- Fitting between a landing leg and the skid tube under it, on a cargo drone.
- Datum: where the two axes cross, at a right angle; z up the leg, mm.
- Leg: carbon tube 20 x 1, starting at z 10. It has a 3.4 cross hole at z 16, and a 3.3 hole in one wall at z 30, a quarter turn away.
- Skid: carbon tube 18 x 1, running through, with a 3.4 cross hole at z 0 in line with the leg's.
- The leg leans 20 degrees. Ground lies 22 plumb below the datum; foam on the skid must give 8 before metal touches.
- Load: 202 N up in a hard landing, with sideways drift.
- Grit and water. 800 needed a year.

Most of this piece is round, so it starts on the lathe: 6061 bar, 25 mm across, bored 20.06 mm for the leg. The skid's seat, 18.06 mm, and the bolt holes are then milled across it.

The leg goes in 26 mm, from z 10 to 36. One M3 bolt and a rivet a quarter turn round hold it, so it can neither pull out nor rock. A second M3 bolt fixes the skid. Flat spots 22.6 mm apart seat the heads and nuts square.

Below the skid the tee ends at z -12, which leaves about 3 mm of metal. Because it leans, its lower corner would come closest to the ground, with only 6.4 mm left. A 5 mm chamfer there raises that to 8.2 mm, so the foam can do its work first.

The part in CadQuery (millimetres):

```python
"""Skid tee. Bolted and riveted to the leg, and bolted to the skid."""

import cadquery as cq

CLAMP_PLAY = 0.06                   # of a tube in its bore
CLEAR = {2.5: 2.9, 3: 3.4, 4: 4.3, 5: 5.3}  # clearance holes
RIVET_HOLE = 3.3
SKID_D = 18
LEG_D = 20
FITTING_D = 25
LEG_FOOT, TEE_BOLT, TEE_RIVET, TEE_TOP = 10, 16, 30, 36                         # along the leg, from the skid
TEE_END, TEE_CHAMFER, TEE_SEAT, TEE_SPOT = -12, 5, 11.3, 10                     # the foam gives 8 before a tee meets the ground
SIDES = (1, -1)


def tee_profile():
    r, bore = FITTING_D / 2, (LEG_D + CLAMP_PLAY) / 2
    return [(0, TEE_END), (r - TEE_CHAMFER, TEE_END), (r, TEE_END + TEE_CHAMFER), (r, TEE_TOP - 0.5), (r - 0.5, TEE_TOP), (bore + 0.4, TEE_TOP), (bore, TEE_TOP - 0.4), (bore, LEG_FOOT), (0, LEG_FOOT)]


bolts = [(0, z) for z in (0, TEE_BOLT)]

tee = cq.Workplane("XZ").polyline(tee_profile()).close().revolve(360, (0, 0, 0), (0, 1, 0))
tee = tee.cut(cq.Workplane("XZ").circle((SKID_D + CLAMP_PLAY) / 2).extrude(FITTING_D, both=True))
for s in SIDES:
    tee = tee.cut(
        cq.Workplane("YZ", origin=(s * TEE_SEAT, 0, 0))
        .pushPoints(bolts)
        .circle(TEE_SPOT / 2)
        .extrude(s * FITTING_D)
    )
tee = tee.cut(cq.Workplane("YZ").pushPoints(bolts).circle(CLEAR[3] / 2).extrude(FITTING_D, both=True))
tee = tee.cut(cq.Workplane("XZ", origin=(0, 0, TEE_RIVET)).circle(RIVET_HOLE / 2).extrude(FITTING_D))

result = tee
```
